The ridge of a garden shelter ends in an ornament that also does a job: it holds down the sheet-metal ridge cap and covers the hole in it.

The cap's top is flat and 114 mm wide. An M6 threaded rod comes up through its centre and stands 17 mm proud. A sealing washer, 16 across and 1.5 thick, lies round the rod on the cap.

It is turned on by hand from a ladder, and is seen from the ground, some 3 m below. A lamp hangs from the rod's lower end, and the ornament must hold the rod up against its pull of 100 N. Wind pushes it with less than 5 N. Sun, frost and rain reach it all year, and water must not get down the rod. 5,000 a year.

Hardly any load and a bulky shape point to a hollow body. Blow-moulded black polypropylene gives one in a single piece with a wall of about 2 mm, closed on top, so no rain reaches the rod from above.

The shape is fully round, so a mould parted through the axis releases it without undercuts. Its corners are blended with radii of 5 to 36 mm, which help the wall to stretch evenly. It stands 170 mm high so that it shows from below, with a bulb about 122 across over a 52 mm neck, which gives the hand a grip.

The foot is 104 mm across and stays within the cap's flat top.

Plastic threads would not last, so a steel M6 rivet nut goes into a 9.1 mm hole in the base. Its head presses on the sealing washer, so the lamp's pull does not pass through the plastic. Its thread lies 9.5 to 16 mm above the cap, so the 17 mm of rod fills it.

The part in CadQuery (millimetres):

```python
"""Finial. Origin in the middle of the foot's underside, 2.1 mm above the cap: the washer and the rivet nut's head lie between."""

import math

import cadquery as cq

HEIGHT = 3210
SKIN = 0.8
UPPER_APEX = 3015
NUT_HOLE = 9.1
NUT_HEAD = 0.6
SEAL_T = 1.5
TUBE_TOP = 22
FINIAL_H = HEIGHT - UPPER_APEX - TUBE_TOP - SKIN - SEAL_T
FINIAL_BASE, FINIAL_NECK, FINIAL_BULB, FINIAL_WALL = (52, 8), (24, 52), (63, 103), 2  # radius, height


def finial_body(inset=0):
    (foot, rim), (neck, neck_z), (bulb, bulb_z) = FINIAL_BASE, FINIAL_NECK, FINIAL_BULB
    corners = [(0, 0), (foot, 0), (foot, rim + 10), (neck - 8, neck_z), (bulb + 22, bulb_z - 6), (0, FINIAL_H - NUT_HEAD)]
    points = [cq.Vector(*corner) for corner in corners]

    outline = cq.Workplane("XZ").moveTo(0, inset)
    for before, corner, after, radius in zip(points, points[1:], points[2:], [5, 14, 16, 36]):
        back = (before - corner).normalized()
        ahead = (after - corner).normalized()
        bisector = (back + ahead).normalized()
        half = back.getAngle(ahead) / 2
        centre = corner + bisector * (radius / math.sin(half))
        tangent = radius / math.tan(half)
        # the inset tightens the outward corners and widens the hollow of the neck
        hollow = back.cross(ahead).z > 0
        scale = (radius + inset if hollow else radius - inset) / radius
        arc = [corner + back * tangent, centre - bisector * radius, corner + ahead * tangent]
        start, middle, end = [centre + (point - centre) * scale for point in arc]
        outline = outline.lineTo(start.x, start.y).threePointArc((middle.x, middle.y), (end.x, end.y))

    shoulder, tip = points[-2], points[-1]
    drop = inset * (tip - shoulder).Length / shoulder.x
    return outline.lineTo(0, tip.y - drop).close().revolve(360, (0, 0), (0, 1))


nut_hole = cq.Workplane("XY").circle(NUT_HOLE / 2).extrude(2 * FINIAL_WALL)
finial = finial_body().cut(finial_body(FINIAL_WALL)).cut(nut_hole)

result = finial
```
